- Joins a valve plate at the bottom of a vacuum lifter to two toothed sleeves in the spindle above, which turn and lift it by a cross pin.
- Datum: the spindle's foot, spindle down.
- Sleeves: 14.5 mm bore, from 0 to 31 and 34 to 63 mm. Above them a 16 mm bore ends at 90 mm.
- The spindle rises 31 mm over the shaft, and the upper sleeve must still guide it.
- Cross pin: hardened, 4 mm, centred at 45 mm.
- Valve plate: 9 mm hole through a 4.3 mm web, with a 2 mm PTFE washer on it whose top is at -0.5 mm. The plate must swivel freely. An M6 screw and washer hold it from below.
- The valve closes by weight alone. Damp air, fine dust.
- 300 a year.

Weight alone has to close the valve, so the shaft must be loose, solid and free of rust. I turn it from stainless 303, 14 mm in diameter, with 0.5 mm of play in the sleeves. It weighs about 0.1 kg, most of what pulls the valve shut.

It is 86 mm long above its shoulder. With the spindle down, 4.5 mm stays free above it. With the spindle up, it still reaches at least 18 mm into the upper sleeve.

The cross hole is 45.5 mm above the shoulder and reamed 0.02 mm under the pin's size, so the pin presses in and stays central.

Below the shoulder a stub, 8.8 mm across and 6.5 mm long, carries the plate. Web and washer take up 6.3 mm of it, so the screw tightens on the stub's end and the plate keeps 0.2 mm of play to swivel. The M6 thread is 12 mm deep.

CAD program (OpenSCAD, mm):

```openscad
// Valve shaft. Its origin is the shoulder, 0.5 mm below the spindle's foot; z points up.

$fn = 96;
eps = 0.01;

CORE = 5;  // tap drill for M6
FLOOR = 16;
SEAT_H = 12;
LEDGE_H = 29;
PTFE_T = 2;  // the PTFE washer between the valve plate and the shoulder
SPINDLE_Z = FLOOR + LEDGE_H;
PIN_D = 4;
PIN_TIGHT = 0.02;
PIN_H = 45;
SHAFT_D = 14;
SHAFT_L = 86;
SWIVEL_D = 9;
SWIVEL_L = 6.5;
SWIVEL_PLAY = 0.2;
SWIVEL_THREAD = 12;
DISC_H = 10;
COVER_T = 2.5;
FLARE_H = 2.5;
FLARE_SINK = 0.5;
DISC_Z = FLOOR + SEAT_H - FLARE_SINK + FLARE_H + COVER_T;
SHAFT_Z = DISC_Z + DISC_H + PTFE_T;
SHAFT_PIN_H = SPINDLE_Z + PIN_H - SHAFT_Z;

// A blind thread at its major diameter, downward from the origin, and the tap drill's run beyond it.
module tapped_hole(m, core, thread) {
    r = core / 2;
    drilled = thread + 3 * (m - core);
    rotate_extrude()
        polygon([
            [0, eps], [m / 2, eps], [m / 2, -thread], [r, -thread],
            [r, -drilled], [0, -drilled - 0.6 * r]
        ]);
}

SHAFT_OUTSIDE = [
    [SWIVEL_D / 2 - SWIVEL_PLAY / 2, -SWIVEL_L],
    [SWIVEL_D / 2 - SWIVEL_PLAY / 2, 0],
    [SHAFT_D / 2, 0],
    [SHAFT_D / 2, SHAFT_L - 1],
    [SHAFT_D / 2 - 1, SHAFT_L]
];

module shaft() {
    difference() {
        rotate_extrude()
            polygon(concat([[0, -SWIVEL_L]], SHAFT_OUTSIDE, [[0, SHAFT_L]]));
        translate([0, 0, -SWIVEL_L])
            rotate([180, 0, 0])
                tapped_hole(6, CORE, SWIVEL_THREAD);
        translate([0, 0, SHAFT_PIN_H])
            rotate([0, 90, 0])
                cylinder(d = PIN_D - PIN_TIGHT, h = SHAFT_D + 2, center = true);
    }
}

shaft();
```
